Floor plate of a robot trolley; it carries 17 kg of electrics. Datum: middle, front axle, frame top. Positions are x/y in mm.

- Frame: lengthwise tubes at x ±300, 40 wide, M5 threads at y −260, 40, 605, 1170, 1620. Cross tubes at most 395 apart.
- M8 bolts pass through: ±88/±150, ±150/885, ±150/905, ±250/1020, ±250/1660.
- M5 fixings: −197.5 and −138.5 at y 1082.5, 1547.5; 125 and 195 at 1070, 1310; 140 and 190 at 1415, 1615; −25 at 1080, 1630; ±150 at 867, 919.
- Skirts hang at x ±360, M5, 22 below datum, y −240, 380, 1000, 1620.
- 40 mm openings: 235/−235, 258/−40, −95/1075, −85/1200, 62/1250, 62/1440, 62/1590.
- Others: fan 76 at 62/1100, M4 on a 71.5 square; 22.5 at −220/−230; 22 at 150/989, −88/1618.

Stay within y −365 to 1725. Wet floors. 20 yearly.

The tubes carry the heavy loads; the plate only spans between them and holds many fixings in place. One sheet of 5052, 3 mm thick, is cut by laser with its openings and clearance holes, so their positions hold without marking out. Aluminium keeps so large a piece light, and powder coating suits wet floors.

It is 720 mm wide and runs from y −325 to 1700. Both long edges are folded down 40 mm. The lips stiffen the 40 mm that overhang the side tubes, and they give the skirts a face to screw to.

The M8 bolts pass through plain 9 mm holes, so the plate is clamped on the tubes and isn't bent. A 3 mm sheet holds fewer than four turns of an M5 thread. The 26 M5 fixings therefore get 7 mm holes for rivet nuts, drilled in a jig after folding: 18 on top and 8 in the lips. Cut edges are broken 0.3 mm, to spare hands and coating.

The model, in FreeCAD:

```python
"""Deck."""

import FreeCAD as App
import Part
from FreeCAD import Vector

UP = (0, 0, 1)
SIDES = (-1, 1)
CLEARANCE = {1.6: 1.8, 2.5: 2.9, 3: 3.4, 4: 4.5, 5: 5.5, 6: 6.6, 8: 9, 10: 11}
EDGE_BREAK = 0.3  # on the cut edges of panels and plates
SIDE_X = 300
RIVET_NUT = (7, 11)
ARM_TUBES = (-150, 150)
POST_TUBES = (-300, 1020, 1660)
DECK_W, DECK_T, DECK_Y, DECK_LIP, DECK_SCREWS = 720, 3, (-325, 1700), 40, (-260, 40, 605, 1170, 1620)
SKIRT_SCREWS = (-240, 380, 1000, 1620)
RISER_X = 88
DECK_GROMMETS = ((235, -235), (258, -40), (-95, 1075), (62, 1250), (62, 1440), (-85, 1200), (62, 1590))
GROMMET_D = 40
BAR = 40
CAB_W = 540
DRAIN_AT = (-88, 1618)
DRAIN_GROMMET = 22
STOP_ON_DECK = (-220, -230)
FAN, FAN_AT, FAN_SCREWS = (80, 76, 30), (62, 1100), 71.5  # draws air from the rear panel's vents out under the deck
DIN_X, DIN_Y = -25, (1070, 1640)
GUIDE_X = 150
GUIDE_Y = 955
BRACKET_BOLTS = (30, 50)
BRACKET_DECK_SCREWS = (16, 68)
SCREW_BEHIND = 34


def drill(point, d, way=UP):
    """A drill through the sheet from a point on its face; way points out of the work."""
    out = Vector(*way)
    return Part.makeCylinder(d / 2, DECK_T + 2, Vector(*point) + out, -out)


def break_edges(sheet, thickness):
    """Breaks the outline and the openings of the sheet, on both faces; holes that a screw's head covers stay square."""
    edges = []
    for edge in sheet.Edges:
        middle = edge.CenterOfMass
        outline = min(abs(middle.y - y) for y in DECK_Y) < 0.01 or abs(middle.z - (DECK_T - DECK_LIP)) < 0.01
        opening = isinstance(edge.Curve, Part.Circle) and edge.Curve.Radius > CLEARANCE[10] / 2 - 0.01
        if abs(edge.Length - thickness) > 0.01 and (outline or opening):
            edges.append(edge)
    return sheet.makeChamfer(EDGE_BREAK, edges)


def centred(size):
    return -size / 2, size / 2


POST_X = CAB_W / 2 - BAR / 2
BRACKET_FEET = [(GUIDE_X, GUIDE_Y - BAR / 2 - y) for y in BRACKET_BOLTS]
BRACKET_TOES = [(side * GUIDE_X, GUIDE_Y - BAR / 2 - y) for side in SIDES for y in BRACKET_DECK_SCREWS]


def rounded_block(width, y, z, radius):
    """Block between two y and two z, with its long top edges rounded."""
    block = Part.makeBox(width, y[1] - y[0], z[1] - z[0], Vector(-width / 2, y[0], z[0]))
    edges = [e for e in block.Edges if abs(e.CenterOfMass.x) > width / 2 - 0.01 and e.CenterOfMass.z > z[1] - 0.01]
    return block.makeFillet(radius, edges)


BOXES = {"Arm controller": ((-168, 1315), (89, 445, 355)), "Inverter": ((160, 1190), (100, 220, 190)), "Computer": ((165, 1515), (80, 180, 170))}
BOX_FEET = [(x + dx * (size[0] / 2 - 15), y + dy * (size[1] / 2 + 10)) for (x, y), size in BOXES.values() for dx in SIDES for dy in SIDES]
DIN_SCREWS = [(DIN_X, DIN_Y[0] + 10), (DIN_X, DIN_Y[1] - 10)]
FAN_BOLTS = [(FAN_AT[0] + x, FAN_AT[1] + y) for x in centred(FAN_SCREWS) for y in centred(FAN_SCREWS)]
POSTS = [(side * POST_X, y) for side in SIDES for y in POST_TUBES[1:]]
RISERS = [(side * RISER_X, y) for side in SIDES for y in ARM_TUBES]
DECK_CUTS = ([(side * SIDE_X, y, CLEARANCE[5]) for side in SIDES for y in DECK_SCREWS] + [(*p, GROMMET_D) for p in DECK_GROMMETS] + [(*STOP_ON_DECK, 22.5), (GUIDE_X, GUIDE_Y + SCREW_BEHIND, 22)]
             + [(*p, CLEARANCE[8]) for p in POSTS + RISERS + [(side * x, y) for side in SIDES for x, y in BRACKET_FEET]] + [(*FAN_AT, FAN[1]), (*DRAIN_AT, DRAIN_GROMMET)] + [(*p, CLEARANCE[4]) for p in FAN_BOLTS])
DECK_HOLES = ([drill((*p, DECK_T), RIVET_NUT[0]) for p in BOX_FEET + DIN_SCREWS + BRACKET_TOES]
              + [drill((side * DECK_W / 2, y, DECK_T - 25), RIVET_NUT[0], (side, 0, 0)) for side in SIDES for y in SKIRT_SCREWS])


def make_deck():
    # bent at one thickness of radius inside
    outside = rounded_block(DECK_W, DECK_Y, (DECK_T - DECK_LIP, DECK_T), 2 * DECK_T)
    inside = rounded_block(DECK_W - 2 * DECK_T, (DECK_Y[0] - 1, DECK_Y[1] + 1), (DECK_T - DECK_LIP - 1, 0), DECK_T)
    deck = outside.cut(inside)
    deck = deck.cut([drill((x, y, DECK_T), d) for x, y, d in DECK_CUTS])
    deck = break_edges(deck, DECK_T)
    return deck.cut(DECK_HOLES)


result = make_deck()
Part.show(result)
```
